This housing joins a servo motor's brake drum to the encoder adapter and carries the tachogenerator. Take z = 0 at the drum's joint face, z rearward.

- Drum: 112 outside, 104 bore 5 deep, four M4 threads on radius 56 at 22.5° + 90°k. Screws go in from behind.
- Adapter: joint face at z = 45.3, 92 spigot reaching forward to z = 41.5, where it must stop on metal. Its gasket is 1 thick and works at 0.8. Four M4 screws on radius 51.5 at 45° + 90°k.
- Tachogenerator carrier: 66 pilot 3 long, 78 flange seated at z = 7, turned to adjust, then held by three M3 clamps on radius 42.6 at 90°, 210° and 330°.
- A brake disc, 72 across, spins at z = -8 to -3.7. Sensor leads with a 19 x 4 plug pass it on radius 44, between 54° and 80°, and mustn't touch it. An oval grommet, 23 x 6.4 outside and 21.2 x 4.8 inside, keeps them off the housing's edges, and the plug goes through it.

No machine load. Coolant splash, IP65. 3,000 a year.

A drum with a web across it does all of this in one piece, and 3,000 a year carries a die, so I cast it in A380 and turn both ends. The web is 4 thick, from z = 3 to 7, bored 66 for the carrier's pilot.

From the web a collar reaches forward to z = -9.5. Its bore, 74.4 at the root, leaves about 1.5 mm round the spinning disc and keeps the leads outside. They pass the web through a slot 6.4 wide and nearly 23 long, which holds the grommet and lets the plug through.

The front spigot has an O-ring groove 1.12 deep; with the play in the drum, that leaves 1.15 for a 1.5 cord. Four short lugs take the drum screws, with flutes behind them so that a straight key reaches the heads. Inside, four bosses carry the adapter's threads. A step turned into their inner sides at z = 41.5 stops its spigot, which leaves 0.8 for the gasket above the rear face at 44.5.

CAD program (CadQuery, mm):

```python
"""Feedback housing."""

from math import atan2, cos, degrees, radians, sin, tan
import cadquery as cq

PITCH = {2.5: 0.45, 3: 0.5, 4: 0.7, 5: 0.8, 6: 1.0}
CLEARANCE = {2.5: 2.9, 3: 3.4, 4: 4.5, 5: 5.5}
DRILL_POINT = 140
STOCK = 0.5  # on die-cast faces that are machined
LEAD = 0.5  # lead-in chamfer
SPIGOT_PLAY = 0.06  # on the diameter, off the spigot
CORD_GROOVE_W = 2
CORD_GROOVE_DEPTH = 1.15
GATE_SKIN = 2.5  # the disc across a casting's bore, through which its die fills
DRUM_D = 112
LUG_R, LUG_ANGLE, LUG_D, LUG_THREAD = 56, 22.5, 9, 11
DRUM_SEAT_D, DRUM_SPIGOT_L = 104, 4.5
FEEDBACK_L, LUG_L, FLUTE_D = 44.5, 11, 10
FEEDBACK_WEB = (3, 7)
HARNESS_R, HARNESS_SLOT_W, HARNESS_SLOT_ANGLES = 44, 6.4, (56.5, 78)  # a slot that passes the plug
GUARD_BORE, GUARD_WALL, GUARD_L = 74.4, 2.6, 9.5  # a collar round the brake disc keeps the leads off it
ADAPTER_SCREW_R = 51.5
ADAPTER_SEAT_D, ADAPTER_SEAT_L, ADAPTER_BOSS_RUN = 92, 3, 5
CARRIER_PILOT_D = 66
CARRIER_FLANGE_D = 78
CLAMP_FOOT_D = 7
CARRIER_CLAMP_R, CLAMP_ANGLE = CARRIER_FLANGE_D / 2 + CLAMP_FOOT_D / 2 + 0.1, 90


def lean(length, degrees):
    """How far a drafted face leans over its length."""
    return length * tan(radians(degrees))


def polar(r, angle):
    return r * cos(radians(angle)), r * sin(radians(angle))


def section(points):
    corners = [p[:2] for p in points]
    sketch = cq.Sketch().polygon([*corners, corners[0]])
    for p in points:
        if len(p) > 2:
            sketch = sketch.vertices(cq.selectors.NearestToPointSelector((p[0], p[1], 0))).fillet(p[2]).reset()
    return cq.Workplane("XZ").placeSketch(sketch)


def ring_section(d, bore, z0, z1):
    a, b = bore / 2, d / 2
    return section([(a, z0), (b, z0), (b, z1), (a, z1)])


def beyond(contour, z):
    """What the lathe takes off: all between a contour and the plane z."""
    return section([*contour, (contour[-1][0], z), (contour[0][0], z)])


def bored(d, mouth, floor, inner):
    """Contour of a seat, from its lead-in to its shoulder."""
    way = 1 if floor > mouth else -1
    return [(d / 2 + LEAD, mouth), (d / 2, mouth + way * LEAD), (d / 2, floor), (inner / 2, floor)]


def spigot(seat_d, tip, root, outer):
    """Contour of a spigot, from its lead-in to the rim of its shoulder."""
    r, way = (seat_d - SPIGOT_PLAY) / 2, 1 if root > tip else -1
    return [(r - LEAD, tip), (r, tip + way * LEAD), (r, root), (outer / 2, root)]


def cord_groove(seat_d, middle):
    return ring_section(seat_d, seat_d - 2 * CORD_GROOVE_DEPTH, middle - CORD_GROOVE_W / 2, middle + CORD_GROOVE_W / 2)


def drill_depth(size, thread):
    return thread + 2 * PITCH[size]


def drilled(d, depth):
    """A blind hole down from z = 0, with the drill's point."""
    return section([(0, 0), (d / 2, 0), (d / 2, -depth), (0, -depth - lean(d / 2, 90 - DRILL_POINT / 2))]).revolve()


def tapped(size, thread):
    """A blind thread down from z = 0, with its core hole."""
    core = drilled(size - PITCH[size], drill_depth(size, thread))
    return core.union(cq.Workplane("XY").circle(size / 2).extrude(-thread))


FEEDBACK_SPIGOT_CUT = spigot(DRUM_SEAT_D, -DRUM_SPIGOT_L, 0, 124)
FEEDBACK_SEAT_CUT = bored(ADAPTER_SEAT_D, FEEDBACK_L, FEEDBACK_L - ADAPTER_SEAT_L, 82)
FEEDBACK_WEB_CUT = bored(CARRIER_PILOT_D, FEEDBACK_WEB[1], FEEDBACK_WEB[0] - 1, 0)
FEEDBACK_CORD_AT = -2
HARNESS_SLOT = [polar(HARNESS_R, angle) for angle in HARNESS_SLOT_ANGLES]
CARRIER_LAND_R = CARRIER_FLANGE_D / 2 - 0.5


def harness_slot():
    start, end = [cq.Vector(*p) for p in HARNESS_SLOT]
    middle, run = (start + end) * 0.5, end - start
    return (
        cq.Workplane("XY")
        .center(middle.x, middle.y)
        .slot2D(run.Length + HARNESS_SLOT_W, HARNESS_SLOT_W, degrees(atan2(run.y, run.x)))
    )


def lug_cones(bottom_r, top_r, z0, z1):
    """A drafted pin at each lug, from z0 up to z1."""
    cone = cq.Solid.makeCone(bottom_r, top_r, z1 - z0)
    return (
        cq.Workplane("XY", origin=(0, 0, z0))
        .polarArray(LUG_R, LUG_ANGLE, 360, 4)
        .eachpoint(lambda loc: cone.moved(loc), True)
    )


def feedback_housing_casting():
    drum, seat, guard, end = DRUM_D / 2, DRUM_SEAT_D / 2, GUARD_BORE / 2, FEEDBACK_L + STOCK
    front, back = FEEDBACK_WEB
    casting = section([
        (0, front), (guard, front, 0.8), (guard + 0.55, -GUARD_L, 0.5), (guard + GUARD_WALL - 0.45, -GUARD_L, 0.5), (guard + GUARD_WALL, front),
        (seat - 3.6, front, 1), (seat - 3.1, -DRUM_SPIGOT_L - STOCK), (seat + 0.35, -DRUM_SPIGOT_L - STOCK), (seat + 0.55, -STOCK),
        (drum + 0.1, -STOCK), (drum - 0.5, end), (0, end)]).revolve()
    casting = casting.union(lug_cones(LUG_D / 2, LUG_D / 2 - 0.3, -STOCK, LUG_L))
    casting = casting.cut(lug_cones(FLUTE_D / 2 - 0.4, FLUTE_D / 2 + 0.4, LUG_L, end))  # flutes for the key
    casting = casting.cut(lug_cones(1.4, 2, -STOCK, LUG_L))

    # the room inside, less the bosses and the walls behind the flutes
    room = section([
        (0, front + GATE_SKIN), (CARRIER_PILOT_D / 2 - 0.7, front + GATE_SKIN), (CARRIER_PILOT_D / 2 - 0.4, back + STOCK),
        (CARRIER_LAND_R - STOCK, back + STOCK), (CARRIER_LAND_R, back), (drum - 4.5, back, 1.5), (drum - 3.4, end), (0, end)]).revolve()
    bosses = (
        cq.Workplane("XY", origin=(0, 0, back))
        .polarArray(ADAPTER_SCREW_R - ADAPTER_BOSS_RUN / 2, 45, 360, 4)
        .slot2D(ADAPTER_BOSS_RUN + 9.8, 9.8)
        .extrude(end - back, taper=1.4)
    )
    room = room.cut(bosses).cut(lug_cones(FLUTE_D / 2 + 4.4, FLUTE_D / 2 + 3.4, back, end))
    return casting.cut(room)


lug_holes = cq.Workplane("XY").polarArray(LUG_R, LUG_ANGLE, 360, 4).circle(CLEARANCE[4] / 2).extrude(FEEDBACK_L + 1, both=True)
clamp_holes = cq.Workplane("XY").polarArray(CARRIER_CLAMP_R, CLAMP_ANGLE, 360, 3).circle(1.5).extrude(FEEDBACK_L + 1, both=True)
adapter_thread = tapped(4, LUG_THREAD).val()
adapter_threads = (
    cq.Workplane("XY", origin=(0, 0, FEEDBACK_L))
    .polarArray(ADAPTER_SCREW_R, 45, 360, 4)
    .eachpoint(lambda loc: adapter_thread.moved(loc), True)
)

housing = (
    feedback_housing_casting()
    .cut(beyond([(44, -DRUM_SPIGOT_L), *FEEDBACK_SPIGOT_CUT], -10).revolve())
    .cut(cord_groove(DRUM_SEAT_D, FEEDBACK_CORD_AT).revolve())
    .cut(beyond([(70, FEEDBACK_L), *FEEDBACK_SEAT_CUT, (CARRIER_LAND_R + 1, FEEDBACK_WEB[1]), *FEEDBACK_WEB_CUT], FEEDBACK_L + 2).revolve())
    .cut(lug_holes)
    .cut(clamp_holes)
    .cut(harness_slot().extrude(FEEDBACK_WEB[1] + 1))
    .cut(adapter_threads)
)

result = housing
```
